Foot of a robot vacuum's charging station, 50,000 a year. Origin: middle of its tower, on the floor; the robot comes from −y.

- Its swivel wheel, 20 by 18 mm and loaded with up to 12 N, must be led to y −80, within 8 mm of x 0, and stand 3 mm high there. The wheel's round housing is 46 across, with its lowest point then at 7.
- Two spring contacts come up at x ±44.5, y −78, on riders 11 by 19. Each is screwed at y −44 against a face at height 7, and its free end, at y −92, springs up against the base's underside, also at height 7.
- The tower, 141 by 52 with round ends and 2 mm walls, stands at height 16. Its screw bosses, at (±49, −9), end at 84.
- A circuit board's tray is screwed down at (±30, 3), with its lugs' underside at 58.5.
- An 8 mm power socket looks out at x 62, y 8, height 30.
- A sole with feet, screwed on from below at (0, −8) and (±59, −40) against faces at height 5, closes the underside at height 1.

The floor space is 160 by 160, back to the wall.

The base guides the robot in and carries everything else, so I make it one hollow ABS moulding with 2 mm walls, open below for wires and contacts.

The top slopes from 16 mm at the tower to about 7 in front. A channel down the middle leads the swivel wheel. Its floor is at 3 mm, 2 mm thick and about 42 wide, and its sides lean 20°, so a robot that comes in crooked is nudged toward the centre. The wheel's housing keeps 7 to 8 mm of play to each side. The mouth flares. Over the last 16 mm the floor falls to a toe that ends 1.1 mm high, an edge the wheel climbs easily.

Slots of 12.4 by 20.4 leave the riders 0.7 mm all round. Hollow posts rise to 84 for the tower and to 58.5 for the tray, and an upright lug with two ribs holds the socket. A low rim inside the tower's wall centres it. The whole base covers 141.5 by 143 mm.

The model, in build123d:

```python
"""Dock base."""

import math
from functools import cache
from build123d import *

PAD_AT = (44.5, 123)
THIN = 1.5
DRAFT = 1
TALL_DRAFT = 0.6
ROOT_R, THIN_ROOT_R = 1, 0.75  # inside corners, half the wall
BIG_PILOT = 2.3
BIG_HOLE = 3.2
SMALL_PILOT = 1.7
SMALL_BOSS = 5
DOCK_WIRE_HOLE = (16, -12)
TOWER = (141, 52)
RAMP_Y = (-24, -117)
RAMP_Z = (16, 6.5)
RAMP_CORNER = 18
CHANNEL = (25, -48)
CHANNEL_Z = 3
CHANNEL_FLARE = 9
CONTACT_Y = -78
SHOE = (11, 19)
RAMP_BEVEL = 3.5
RUN_OUT, TOE_Z = (-101, 1.1), 0.3  # where the channel's floor begins to fall, and how low it ends; the underside of its toe
DOCK_Z, DOCK_WALL = 1, 2  # underside, on its feet
DOCK_TOWERS, DOCK_TOWER_TOP, DOCK_BOARD_POSTS, DOCK_BOARD_Z = (49, -9), 84, (30, 3), 60
SOLE_SCREWS = ((0, -8), (59, -40))
CONTACT_T = 0.4
CONTACT_Z = 6.6
CONTACT_SCREW_Y = -44
JACK_AT = (8, 30)
JACK_LUG_X = 62
JACK_HOLE = 8.2


def polar(r, angle, about=(0, 0)):
    return (about[0] + r * math.cos(math.radians(angle)), about[1] + r * math.sin(math.radians(angle)))


def bearing_of(a, b):
    return math.degrees(math.atan2(b[1] - a[1], b[0] - a[0]))


def both(*spots):
    """Each spot and its mirror image."""
    return [(s * x, *rest) for x, *rest in spots for s in (1, -1)]


def outline(*corners, r=0):
    """A polygon with corners of radius r; a third number gives a corner its own radius."""
    points = [c[:2] for c in corners]
    if sum(a[0] * b[1] - a[1] * b[0] for a, b in zip(points, points[1:] + points[:1])) < 0:
        points.reverse()
    with BuildSketch(mode=Mode.PRIVATE) as s:
        Polygon(*points, align=None)
        for x, y, *own in corners:
            if radius := own[0] if own else r:
                fillet(s.vertices().sort_by_distance((x, y, 0))[0], radius)
    return s.face()


def rect(x0, x1, y0, y1, r=0):
    with BuildSketch(mode=Mode.PRIVATE) as s:
        with Locations(((x0 + x1) / 2, (y0 + y1) / 2)):
            RectangleRounded(abs(x1 - x0), abs(y1 - y0), r) if r else Rectangle(abs(x1 - x0), abs(y1 - y0))
    return s.face()


def panel(size, at=(0, 0), r=0, grow=0):
    w, h = size[0] / 2 + grow, size[1] / 2 + grow
    return rect(at[0] - w, at[0] + w, at[1] - h, at[1] + h, r)


def disc(r, at=(0, 0)):
    with BuildSketch(mode=Mode.PRIVATE) as s:
        with Locations(tuple(at[:2])):
            Circle(r)
    return s.face()


def discs(r, spots):
    return [disc(r, at) for at in spots]


def hull(*circles):
    """The taut outline round circles (x, y, r), listed anticlockwise."""
    normals = [bearing_of(a, b) - math.degrees(math.acos((a[2] - b[2]) / math.dist(a[:2], b[:2]))) for a, b in zip(circles, circles[1:] + circles[:1])]
    with BuildSketch(mode=Mode.PRIVATE) as s:
        with BuildLine():
            for k, c in enumerate(circles):
                come, go, following = normals[k - 1], normals[k], circles[(k + 1) % len(circles)]
                ThreePointArc(polar(c[2], come, c), polar(c[2], come + (go - come) % 360 / 2, c), polar(c[2], go, c))
                Line(polar(c[2], go, c), polar(following[2], go, following))
        make_face()
    return s.face()


def link(a, b, r):
    return hull((*a, r), (*b, r))


def stadium(size, at=(0, 0), grow=0):
    r = min(size) / 2
    dx, dy = size[0] / 2 - r, size[1] / 2 - r
    return link((at[0] - dx, at[1] - dy), (at[0] + dx, at[1] + dy), r + grow)


def combined(faces, less=(), within=None):
    """One sketch from several: their union, less some, trimmed to another."""
    with BuildSketch(mode=Mode.PRIVATE) as s:
        add(faces)
        if less:
            add(less, mode=Mode.SUBTRACT)
        if within:
            add(within, mode=Mode.INTERSECT)
    return s.face()


def prism(sketch, z0, z1, taper=0):
    """A sketch at z0 extruded to z1, where its draft has made it narrower."""
    solid = Solid.extrude(sketch.moved(Pos(0, 0, z0)), (0, 0, z1 - z0))
    if taper:
        sides = [f for f in solid.faces() if abs(f.normal_at().Z) < 0.5]
        solid = solid.draft(sides, Plane((0, 0, z0), z_dir=(0, 0, z1 - z0)), taper)
    return solid


SIDEWAYS, ENDWAYS = Location(Plane.YZ), Location(Plane.XZ)


def across(sketch, x0, x1, taper=0):
    return prism(sketch, x0, x1, taper).moved(SIDEWAYS)


def along(sketch, y0, y1, taper=0):
    return prism(sketch, -y0, -y1, taper).moved(ENDWAYS)


def spun(*section, arc=360, start=0):
    """A section (radius, height), or a sketch of it, revolved about Z."""
    sketch = section[0] if len(section) == 1 else outline(*section)
    return Solid.revolve(sketch.moved(ENDWAYS), arc, Axis.Z).moved(Rot(0, 0, start))


def pad(sketches, z0, z1, taper=DRAFT, mode=Mode.ADD):
    add([prism(s, z0, z1, taper) for s in (sketches if isinstance(sketches, list) else [sketches])], mode=mode)


def pocket(sketches, z0, z1, taper=DRAFT):
    pad(sketches, z0, z1, taper, Mode.SUBTRACT)


def cut(*solids):
    add(list(solids), mode=Mode.SUBTRACT)


def holes(spots, d, z0, z1):
    pocket(discs(d / 2, spots), z0, z1, 0)


def core_pins(spots, d, mouth, end, taper=TALL_DRAFT):
    """What cores holes with a lead-in at their mouth; d holds half way down."""
    way, lean = math.copysign(1, end - mouth), abs(end - mouth) / 2 * math.tan(math.radians(taper))
    pin = spun((0, mouth - way * 0.01), (d / 2 + 0.3, mouth - way * 0.01), (d / 2 + lean, mouth + way * 0.4), (d / 2 - lean, end), (0, end))
    return [pin.moved(Pos(x, y, 0)) for x, y, *_ in spots]


def pilots(spots, d, mouth, end):
    cut(*core_pins(spots, d, mouth, end))


def edges_at(solid, z):
    return [e for e in solid.edges() if all(abs((e @ t).Z - z) < 0.001 for t in (0, 0.5, 1))]


def corners_of(room):
    """The edges at which the faces of a room meet at more than 40 degrees."""
    normals = {}
    for face in room.faces():
        for edge in face.edges():
            normals.setdefault(edge, []).append(face.normal_at(edge @ 0.5))
    return [edge for edge, (a, *others) in normals.items() if others and a.get_angle(others[0]) > 40]


def coved(room, z, radius=ROOT_R):
    """A room that meets its floor or roof, at a level, in a fillet."""
    return room.fillet(radius, edges_at(room, z))


def footed(sketch, z0, z1, taper=DRAFT, radius=ROOT_R):
    """A wall, rib or boss that runs out into its floor, at z0, in a fillet."""
    floor = prism(rect(-400, 400, -400, 400), z0, z0 - math.copysign(1, z1 - z0))
    joined = floor.fuse(prism(sketch, z0, z1, taper))
    return joined.fillet(radius, [e for e in edges_at(joined, z0) if e not in floor.edges()]) - floor


def ribs(sketches, z0, z1, taper=DRAFT, radius=ROOT_R, within=None):
    """Pads with filleted feet; the fillets end at the edge of the floor that is free for them."""
    trimmed = lambda rib, sketch: rib & prism(combined([within, sketch]), z0, z1) if within else rib
    add([trimmed(footed(s, z0, z1, taper, radius), s) for s in (sketches if isinstance(sketches, list) else [sketches])])


def towers(spots, foot, top, r=4.2, bore=2.3, head=8.5, within=None):
    """Screw posts on a floor, cored out from below up to their head."""
    slope = math.tan(math.radians(DRAFT))
    ribs(discs(r + (top - foot) * slope, spots), foot, top, within=within)
    pocket(discs(bore + (top - head - foot + 4) * slope, spots), foot - 4, top - head)


def ramp_z(y):
    return RAMP_Z[0] + min(y - RAMP_Y[0], 0) * (RAMP_Z[1] - RAMP_Z[0]) / (RAMP_Y[1] - RAMP_Y[0])


def dock_plan(less):
    x, rear = TOWER[0] / 2 + 0.25 - less, TOWER[1] / 2 + 0.25 - less
    return outline((x, rear, rear - 0.5), (-x, rear, rear - 0.5), (-x, RAMP_Y[1] + less, RAMP_CORNER - less), (x, RAMP_Y[1] + less, RAMP_CORNER - less))


def channel_plan(grow):
    x, end, flare = CHANNEL[0] + 1 + grow, CHANNEL[1] + 1 + grow, RAMP_Y[1] + CHANNEL_FLARE + 0.4 * grow
    right = [(x + 22, flare - 22), (x, flare, 12 - grow), (x, end, 14 + grow)]
    return outline(*right, *((-a, *rest) for a, *rest in reversed(right)))


def channel(grow, z):
    """The trough in which the robot's caster runs, from height z up; its mouth flares to lead the caster in."""
    return prism(channel_plan(grow), RAMP_Z[0], z, 20)


def ramp(less, z0):
    nose = RAMP_Y[1] + RAMP_BEVEL + 0.4 * less
    top = outline((40, RAMP_Z[0] - less), (RAMP_Y[0], RAMP_Z[0] - less), (nose, ramp_z(nose) - less), (nose - 12, ramp_z(nose) - less - 12), (40, ramp_z(nose) - less - 12))
    return prism(dock_plan(less), z0, RAMP_Z[0] + 1, DRAFT) & across(top, -80, 80)


def dock_room():
    room = (ramp(DOCK_WALL, DOCK_Z - 0.01) - channel(DOCK_WALL, -1)).solid()
    return room.fillet(ROOT_R, [e for e in corners_of(room) if e.bounding_box().min.Z > DOCK_Z + 1])


def contact_slots():
    return [panel(SHOE, (s * PAD_AT[0], CONTACT_Y), 1, 0.7) for s in (1, -1)]


@cache
def make_dock_base():
    with BuildPart() as p:
        add(ramp(0, DOCK_Z))
        fillet([e for e in p.edges() if e.bounding_box().min.Z > 6 and e.center().Y < RAMP_Y[0] - 1], 1.5)
        # The channel's floor runs out in a toe, just clear of the floor of the room
        toe = outline((RAMP_Y[1], TOE_Z), (RUN_OUT[0] - 8, TOE_Z), (RUN_OUT[0] - 4, DOCK_Z), (RAMP_Y[1], DOCK_Z))
        add(across(toe, -60, 60) & channel(DOCK_WALL, -1))
        floor = outline((0, CHANNEL_Z), (RUN_OUT[0], CHANNEL_Z), (RAMP_Y[1], RUN_OUT[1]), (-140, RUN_OUT[1]), (-140, 20), (0, 20))
        trough = (channel(0, 0) & across(floor, -60, 60)).solid()
        cut(trough.fillet(ROOT_R, [e for e in corners_of(trough) if e.bounding_box().max.Z < CHANNEL_Z + 0.1 and (e @ 0.5).Y > RAMP_Y[1] - 8]), dock_room())
        # Lip that centres the tower; posts for the tower and the board; the jack's lug
        pad(stadium(TOWER, grow=-DOCK_WALL - 0.1), RAMP_Z[0], RAMP_Z[0] + 3, 0)
        cut(coved(prism(stadium(TOWER, grow=-DOCK_WALL - 1.6), RAMP_Z[0], RAMP_Z[0] + 3), RAMP_Z[0], THIN_ROOT_R))
        towers(both(DOCK_TOWERS), RAMP_Z[0], DOCK_TOWER_TOP, 5.2, 3.3, 2)
        holes(both(DOCK_TOWERS), BIG_HOLE, DOCK_TOWER_TOP - 3, DOCK_TOWER_TOP)
        towers(both(DOCK_BOARD_POSTS), RAMP_Z[0], DOCK_BOARD_Z - THIN)
        pilots(both(DOCK_BOARD_POSTS), BIG_PILOT, DOCK_BOARD_Z - THIN, DOCK_BOARD_Z - THIN - 7)
        y, z = JACK_AT
        pad(rect(JACK_LUG_X - DOCK_WALL - 0.2, JACK_LUG_X + 0.1, y - 6.8, y + 6.8), RAMP_Z[0], z + 7, 0.5)
        add([along(outline((JACK_LUG_X - 10, RAMP_Z[0]), (JACK_LUG_X - 1, RAMP_Z[0]), (JACK_LUG_X - 1, z - 8.5), (JACK_LUG_X - 3, z - 8.5)), y + dy - 0.7, y + dy + 0.7) for dy in (-5, 5)])
        cut(across(disc(JACK_HOLE / 2, JACK_AT), JACK_LUG_X - 3, JACK_LUG_X + 1))
        for spots, z in (([SOLE_SCREWS[0], *both(SOLE_SCREWS[1])], DOCK_Z + 4), (both((PAD_AT[0], CONTACT_SCREW_Y)), CONTACT_Z + CONTACT_T)):
            add([prism(disc(SMALL_BOSS / 2 + 0.2, at), ramp_z(at[1]) - 1, z, DRAFT) for at in spots])
            pilots(spots, SMALL_PILOT, z, z + 5.8)
        pocket(contact_slots() + discs(4, both(DOCK_WIRE_HOLE)), DOCK_Z, RAMP_Z[0] + 1, 0)
    return p.part


result = make_dock_base()
```
